At the rear of each of a survey aircraft's two booms, boom, fin and stabiliser meet in one part, hidden but for its nose. Datum: the fin's leading edge on the boom's axis, y aft.

- Boom: carbon tube, 16 mm outside, ending at y 45.
- Fin: 148 mm chord, up to 19.5 mm free between its skins, which are notched round the part's nose as far back as y 36.5. A 3 mm rear spar stands at y 111. A 3 mm front spar stands on the part at y 54, 7.5 mm above the axis, and leans 14° aft.
- Stabiliser: a round-ended key, 54 x 9 mm, centred at y 78, comes in from one side to 3 mm from the fin's middle plane. An M3 screw at y 77 enters from the other side.
- The elevator's three-core lead leaves the boom's bore and turns into the stabiliser at y 60.
- A 10 g landing puts up to 18 N on the key.
- Left and right fins are both needed: 300 parts a year.

Pockets from both sides, a deep bore and a body that follows the fin's skins would need a costly mould. At 300 a year I print the part in PA12.

The boom is bonded 49 mm deep into a 16.16 mm bore, which leaves 0.08 mm for glue all round. A PA12 print holds such a bore only to about 0.2 mm either way, so some come out under 16 mm: try each with a boom, and ream or sand a tight one to 16.16 mm before bonding. The nose round it is 18.6 mm across, so its wall is 1.2 mm. The landing's 18 N acts 33 mm behind the boom's end and bends the part with only 0.6 N m.

The body is 20 mm high and fits between the skins as far as the rear spar, to which it is bonded. Each side has a pocket of 54.6 x 9.6 mm for the key, with a 6 mm web between them. One pocket takes the key and the other the screw's head, so the same part serves either fin.

A 10 mm bore carries the lead on from the boom to a 13 x 5.5 mm side opening. A raked 3.2 mm slot holds the front spar.

The part in FreeCAD (millimetres):

```python
"""Tail fitting. Lies inside the fin: the boom is bonded into its nose, and the stabiliser is keyed and screwed to its web."""

import math
import FreeCAD as App
import Part
from FreeCAD import Vector

SKIN = 0.5
GLUE = 0.15
PLY = 3
SLOT_PLAY = 0.2
EDGE = 0.8
FIN_FOIL = ((0, 0), (1.2, 2), (2.5, 2.9), (5, 4), (10, 5.3), (20, 6.5), (30, 6.7), (45, 6.2), (60, 4.9), (70, 3.8))
BOOM_D = 16
TAIL_CHORD = 148
FIN_SCREW_Y = 77
FIN_ROWS = ((-51, 48, 93, 0.8), (0, 0, TAIL_CHORD, 1), (232, 85, 84, 0.8))  # z, leading edge, chord, share of the section's thickness
FITTING_D, FITTING_NOSE, FITTING_H, FITTING_WEB, BOOM_END, FIN_SPAR_Y = 18.6, -4, 20, 6, 45, 111
FRONT_SPAR_FOOT = (54, 7.5)
FRONT_SPAR_RAKE = 14
KEY_Y, KEY_L, KEY_H, TAIL_LEAD_Y = 78, 54, 9, 60  # the stabiliser's key in the fitting
FRONT_SPAR = App.Placement(Vector(0, *FRONT_SPAR_FOOT), App.Rotation(Vector(1, 0, 0), -FRONT_SPAR_RAKE))
FAR = 300


def smooth(knots, values):
    """A curve through the values that never overshoots them."""
    rates = [(b - a) / (v - u) for u, v, a, b in zip(knots, knots[1:], values, values[1:])]
    slopes = [rates[0], *(2 * p * q / (p + q) if p * q > 0 else 0 for p, q in zip(rates, rates[1:])), rates[-1]]

    def at(u):
        k = min(max(sum(v <= u for v in knots) - 1, 0), len(rates) - 1)
        h = knots[k + 1] - knots[k]
        t = (u - knots[k]) / h
        return (1 - t) ** 2 * ((1 + 2 * t) * values[k] + t * h * slopes[k]) + t * t * ((3 - 2 * t) * values[k + 1] + (t - 1) * h * slopes[k + 1])
    return at


def spline(points, knots, start, end):
    """A cubic spline through the points at the given knots, with the full derivatives at its ends."""
    steps = [v - u for u, v in zip(knots, knots[1:])]
    rates = [(b - a) * (1 / h) for a, b, h in zip(points, points[1:], steps)]
    ways = [start, *rates[1:], end]
    inner = range(1, len(points) - 1)
    # Settle the inner derivatives so that the curvature runs on through each knot
    for _ in range(80):
        for i in inner:
            g, h = steps[i - 1], steps[i]
            ways[i] = (rates[i - 1] * (3 * h) + rates[i] * (3 * g) - ways[i - 1] * h - ways[i + 1] * g) * (0.5 / (g + h))
    poles = [points[0], points[0] + start * (steps[0] / 3)]
    for i in inner:
        g, h = steps[i - 1], steps[i]
        poles.append(points[i] + ways[i] * ((g + h) / 3) + ways[i + 1] * (g / 3) - rates[i] * g)
    poles += [points[-1] - end * (steps[-1] / 3), points[-1]]
    curve = Part.BSplineCurve()
    curve.buildFromPolesMultsKnots(poles, [4] + [1] * len(inner) + [4], knots, False, 3)
    return curve.toShape()


def foil_edges(foil, chord, inset, full):
    """One side of a section in the XY plane, that far inside the skin: its curve, and its straight run, which ends short of the trailing edge."""
    knots, fall = [math.sqrt(s) for s, _ in foil], foil[-1][1] / (100 - foil[-1][0])
    heights = [chord * h / 100 + EDGE * s / foil[-1][0] for s, h in foil]
    curve, points = smooth(knots, heights), [Vector(inset, 0, 0)]
    for u, z in zip(knots[1:], heights[1:]):
        slope = -fall if u == knots[-1] else (curve(u + 0.01) - curve(u - 0.01)) / (0.04 * u * chord / 100)
        points.append(Vector(u * u * chord / 100 + inset * slope / math.hypot(1, slope), z - inset / math.hypot(1, slope), 0))
    points.append(Vector(chord - inset, EDGE + inset * (fall - math.hypot(1, fall)), 0))
    points[1:] = [Vector(p.x, full * p.y + (1 - full) * (EDGE - inset), 0) for p in points[1:]]
    start = Vector(0, points[1].y / knots[1], 0)
    end = Vector(1, -fall * full, 0) * (2 * knots[-1] * chord / 100)
    run = points[-1] - points[-2]
    tail = points[-2] + run * (1 - 12 / run.x)
    return spline(points[:-1], knots, start, end), Part.makeLine(points[-2], tail), tail


def row_at(rows, x):
    a, b = next((a, b) for a, b in zip(rows, rows[1:]) if x <= b[0])
    return tuple(u + (v - u) * (x - a[0]) / (b[0] - a[0]) for u, v in zip(a, b))


def fin_section(z, inset):
    """A whole section of the fin at that height, with its chord along Y."""
    _, lead, chord, full = row_at(FIN_ROWS, z)
    curve, run, tail = foil_edges(FIN_FOIL, chord, inset, full)
    lower_curve, lower_run = [edge.mirror(Vector(0, 0, 0), Vector(0, 1, 0)) for edge in (curve, run)]
    end = Part.makeLine(tail, Vector(tail.x, -tail.y, 0))
    wire = Part.Wire([curve, run, end, lower_run, lower_curve])
    wire.Placement = App.Placement(Vector(0, lead, z), App.Rotation(Vector(0, 0, 1), 90))
    return wire


def slot_face(x, y, length, height):
    """A slot along Y, in the plane at that x."""
    r = height / 2
    a = length / 2 - r
    return Part.Face(Part.Wire([
        Part.makeLine(Vector(x, y - a, r), Vector(x, y + a, r)),
        Part.Arc(Vector(x, y + a, r), Vector(x, y + a + r, 0), Vector(x, y + a, -r)).toShape(),
        Part.makeLine(Vector(x, y + a, -r), Vector(x, y - a, -r)),
        Part.Arc(Vector(x, y - a, -r), Vector(x, y - a - r, 0), Vector(x, y - a, r)).toShape(),
    ]))


def lead_way():
    """The elevator lead's way out of the boom and into the stabiliser."""
    return slot_face(-FITTING_D, TAIL_LEAD_Y, 13, 5.5).extrude(Vector(2 * FITTING_D, 0, 0))


sections = [fin_section(z, SKIN + GLUE) for z in (-FITTING_H / 2, 0, FITTING_H / 2)]
body = Part.makeLoft(sections, True, True)
body = body.common(Part.makeBox(FAR, FIN_SPAR_Y - 12, FAR, Vector(-FAR / 2, 12, -FAR / 2)))

nose = Part.makeCylinder(FITTING_D / 2, BOOM_END - 5 - FITTING_NOSE, Vector(0, FITTING_NOSE, 0), Vector(0, 1, 0))
nose = nose.makeChamfer(0.4, [e for e in nose.Edges if abs(e.CenterOfMass.y - FITTING_NOSE) < 0.01])
body = body.fuse(nose).removeSplitter()

boom = Part.makeCylinder(BOOM_D / 2 + 0.08, BOOM_END - FITTING_NOSE, Vector(0, FITTING_NOSE, 0), Vector(0, 1, 0))
bore = Part.makeCylinder(5, TAIL_LEAD_Y + 5 - FITTING_NOSE, Vector(0, FITTING_NOSE, 0), Vector(0, 1, 0))
body = body.cut(boom).cut(bore)

for hand in (1, -1):
    key = slot_face(hand * FITTING_WEB / 2, KEY_Y, KEY_L + 0.6, KEY_H + 0.6)
    body = body.cut(key.extrude(Vector(hand * FITTING_D, 0, 0)))
body = body.cut(lead_way())

spar = Part.makeBox(FAR, PLY + SLOT_PLAY, FITTING_H, Vector(-FAR / 2, -SLOT_PLAY / 2, 0))
body = body.cut(spar.transformed(FRONT_SPAR.toMatrix()))

screw = Part.makeCylinder(1.7, FAR, Vector(-FAR / 2, FIN_SCREW_Y, 0), Vector(1, 0, 0))
body = body.cut(screw)

result = body.removeSplitter()
Part.show(result)
```
